Where a robot's cable conduit reaches the wrist, its last holder needs a support; 300 a year.

The wrist housing has an upright side face, on the left as one faces the robot, with two M6 threads, 12 deep, one 20 mm behind the other. The face ends 16 mm above them. Take the front thread as datum. The holder has a flat foot, 80 x 28 mm, and two M6 screws 66 mm apart, one above the other. It must face forward, with its foot 20 mm ahead of the datum, its screws 42 mm out from the housing's face, and their middle 36 mm above the datum. The conduit is 34 mm across and runs sideways, its middle 31 mm ahead of the foot.

As the wrist swings, the conduit may tug with 150 N, forward or back. Hose water and dust reach the place.

Two flat faces at a right angle are all that is wanted, so this is an angle of 3 mm S355MC: cut by laser, bent once with an inner radius of 3, then zinc-plated against the water.

The foot lies on the housing, 50 mm long, with two 6.6 mm holes at 20 and 40 from the bend. The leg stands 54 mm out and carries the holder's two holes at 42, which leaves 12 mm to its edge. Both are 88 mm wide, so that the holder's foot is backed over its whole length of 80, and reach 79 mm above the threads and 9 below, because the holder sits higher than they do.

The tug bends the leg at its root. Over the whole width that would be 150 x 42 / (88 x 3^2 / 6) = 48 MPa, but only the lowest 25 mm lies on the housing; the other 63 stand free above it. If that strip must take the tug alone, it sees 150 x 42 / (25 x 3^2 / 6) = 168 MPa, and DC01, the usual sheet for such an angle, is sure to bear only 140. So the sheet is S355MC, which bears 355 and takes the same bend. Then it needs no gusset.

The part in build123d (millimetres):

```python
"""Wrist bracket. The origin lies on the housing's face, 20 mm ahead of the datum; x points back, y down and z out from the housing."""

from dataclasses import dataclass
from build123d import *

RIGHT, LEFT = 1, -1
SIDES = (RIGHT, LEFT)
PITCH = {3: 0.5, 4: 0.7, 5: 0.8, 6: 1, 8: 1.25, 10: 1.5, 12: 1.75, 16: 2, 20: 2.5, 24: 3}
TAP_DRILL = {3: 2.5, 4: 3.3, 5: 4.2, 6: 5, 8: 6.8, 10: 8.5, 12: 10.2, 16: 14, 20: 17.5, 24: 21}
CLEARANCE = {3: 3.4, 4: 4.5, 5: 5.5, 6: 6.6, 8: 9, 10: 11, 12: 13.5, 16: 17.5, 20: 22, 24: 25}


@dataclass(frozen=True)
class Holes:
    """Like holes in one face; the face's z points out of the metal."""
    face: Plane
    spots: list
    d: float
    depth: float
    pitch: float = 0  # tapped
    through: bool = True
    reamed: bool = False
    sink: tuple = ()  # counterbore: diameter, depth
    bevel: float = 0  # countersink's diameter

    @property
    def core(self):
        return TAP_DRILL[self.d] if self.pitch and self.pitch == PITCH.get(self.d) else self.d - self.pitch

    @property
    def drilled(self):
        return self.depth + (0 if self.through else 3 * self.pitch)

    def places(self, lift=0):
        """Where the screws' heads bear."""
        return [self.face.location * Pos(x, y, lift - (self.sink[1] if self.sink else 0)) for x, y in self.spots]

    def threads(self):
        return [{"male": False, "d": self.d, "pitch": self.pitch, "from": tuple(p.position), "to": tuple((p * Pos(0, 0, -self.depth)).position)} for p in self.places()]


def clear(face, spots, m, depth, sink=()):
    return Holes(face, spots, CLEARANCE[m], depth, sink=sink)


def up(z, x=0, y=0):
    return Plane((x, y, z), (1, 0, 0), (0, 0, 1))


def across(side, x=0, y=0, z=0, x_dir=(0, 0, 1)):
    """A plane that faces right or left."""
    return Plane((x, y, z), x_dir, (side, 0, 0))


HOLDER_D = (42, 34, 54)  # conduits at the elbow, at the wrist, and at the shoulder, where the arm motors' leads lie in it too
SHEET = 3  # S355MC: DC01 could yield at the root, of which only 25 mm lies on the housing


def rod(r, z0, z1, plane=Plane.XY, at=(0, 0)):
    return Solid.make_cylinder(r, z1 - z0, Plane(plane.location * Pos(*at, z0)))


def cut(*shapes):
    add(list(shapes), mode=Mode.SUBTRACT)


def holder_holes(d):
    return clear(up(-d / 2 - 8), [(0, s * (d / 2 + 16)) for s in SIDES], 6, 6)


BRACKET_SPOTS = [(20, 0), (40, 0)]


@dataclass(frozen=True)
class Angle:
    """Bent from sheet: the foot lies on z = 0 along +x, and the leg rises at x = 0."""
    foot: float
    leg: float
    span: tuple  # y from, y to
    foot_holes: list  # x, y, diameter
    leg_holes: list  # z, y, diameter


BEND_R = 3
HOLDER_ON_BRACKET = (42, -36)  # out from the foot, and along the bend
WRIST_BRACKET = Angle(50, 54, (-79, 9), [(*p, CLEARANCE[6]) for p in BRACKET_SPOTS], [(HOLDER_ON_BRACKET[0], HOLDER_ON_BRACKET[1] + y, CLEARANCE[6]) for _, y in holder_holes(HOLDER_D[1]).spots])
a = WRIST_BRACKET

with BuildPart() as part:
    with BuildSketch(Plane.XZ.offset(-a.span[1])) as section:
        Polygon((0, 0), (a.foot, 0), (a.foot, SHEET), (SHEET, SHEET), (SHEET, a.leg), (0, a.leg), align=None)
        fillet(section.vertices().sort_by_distance((0, 0, 0))[0], BEND_R + SHEET)
        fillet(section.vertices().sort_by_distance((SHEET, SHEET, 0))[0], BEND_R)
    extrude(amount=a.span[1] - a.span[0])
    cut(*[rod(d / 2, 0, SHEET, at=(x, y)) for x, y, d in a.foot_holes], *[rod(d / 2, 0, SHEET, across(RIGHT, 0, y, z)) for z, y, d in a.leg_holes])

result = part.part
```
